- This piece is the rolling surface for two rollers that take the side force of a clamp's toggle.
- Datum: the clamp's centre plane, and the rollers' axis in the locked position; heights upward, mm.
- Rollers: Ø36, hardened, from 8.4 to 25.5 either side of centre, edge chamfers 0.5 inside and 1.5 outside. They travel from 0 down to −111.
- Load: 35.7 kN static on each roller at height 0; far less lower down.
- Bed: an aluminium groove reaching 25.8 either side of centre, with 6 between the rollers' running plane and its rear wall. Its rear corners have R4.8 roots. The rear wall is flat from −125 to 5.9; above that it rounds into the groove's roof.
- A lug and a nose on the moving rod, within 10 of centre, reach 13 behind the running plane. They stay below −70.
- Two 3 mm spring pins enter from the left at −80.5 and −38.5, 3 behind the running plane.
- Greased for life. Yearly need: 1,000.

At the locked position each roller touches over about 15.1 mm. The contact pressure is 0.418 × √(35,700 × 206,000 / (15.1 × 18)) = 2,170 MPa, far beyond aluminium. O1 tool steel at 60 HRC takes it. The plate is milled soft, hardened, then ground on both faces to 6 mm.

It is one piece across both rollers. A bridge 29 mm high spans the centre where the load peaks, so the two sides share one flat surface. Below it, two legs 10.9 mm wide leave a 29.6 mm gap for the lug and nose to pass.

The back's long edges are rounded to R5, so the plate seats on the groove's flat wall and not on its R4.8 roots. The pin holes would start on that curve, so each begins with a 4 mm spot face.

CAD program (build123d, mm):

```python
"""Guide track. Its y runs up from the bridge's lower edge, 23.5 below the rollers' locked axis. TRACK_Z, TRACK_PINS_Z and TRACK_BRIDGE_Z are heights over the clamp's underside, where that axis is at 398.5. The rollers run on z = 0, and the back's long edges clear the groove's root."""

from collections import namedtuple
from build123d import *

SpringPin = namedtuple("SpringPin", "d length wall taper")  # ISO 8752
SMALL_PIN = SpringPin(3, 16, 0.6, 0.6)
GROOVE_Y = 25.8
TRACK_THICK, TRACK_HALF, TRACK_EDGE_R, TRACK_Z, TRACK_PINS_Z = 6, GROOVE_Y - 0.1, 5, (277, 404), (318, 360)
TRACK_GAP_Y, TRACK_BRIDGE_Z, TRACK_CORNER_R = 14.8, 375, 5
TRACK_SPOT_D, TRACK_SPOT_DEEP = 4, 1.8  # the pins' holes start on spot faces in the rounded edge
TRACK_ENDS, TRACK_HOLES = ([z - TRACK_BRIDGE_Z for z in zs] for zs in (TRACK_Z, TRACK_PINS_Z))


def rounded(corners):
    """A face through corners (x, y) or (x, y, radius)."""
    with BuildSketch() as sketch:
        Polygon(*[c[:2] for c in corners], align=None)
        for x, y, r in (c for c in corners if len(c) == 3):
            fillet(sketch.vertices().sort_by_distance((x, y, 0))[0], r)
    return sketch.face()


def face_at(at, toward):
    """A place whose z points out of a face."""
    return Plane(at, z_dir=toward).location


def track_outline():
    (low, top), w, gap = TRACK_ENDS, TRACK_HALF, TRACK_GAP_Y
    return rounded([(-w, low), (-gap, low), (-gap, 0, TRACK_CORNER_R), (gap, 0, TRACK_CORNER_R), (gap, low), (w, low), (w, top), (-w, top)])


with BuildPart() as track:
    with BuildSketch():
        add(track_outline())
    extrude(amount=TRACK_THICK)
    fillet(track.edges().group_by(Axis.Z)[-1].filter_by(lambda e: abs(e.center().X) > TRACK_HALF - 1), TRACK_EDGE_R)
    with Locations(*[face_at((-TRACK_HALF, y, TRACK_THICK / 2), (-1, 0, 0)) for y in TRACK_HOLES]):
        CounterBoreHole(SMALL_PIN.d / 2, TRACK_SPOT_D / 2, TRACK_SPOT_DEEP, TRACK_HALF)

result = track.part
```
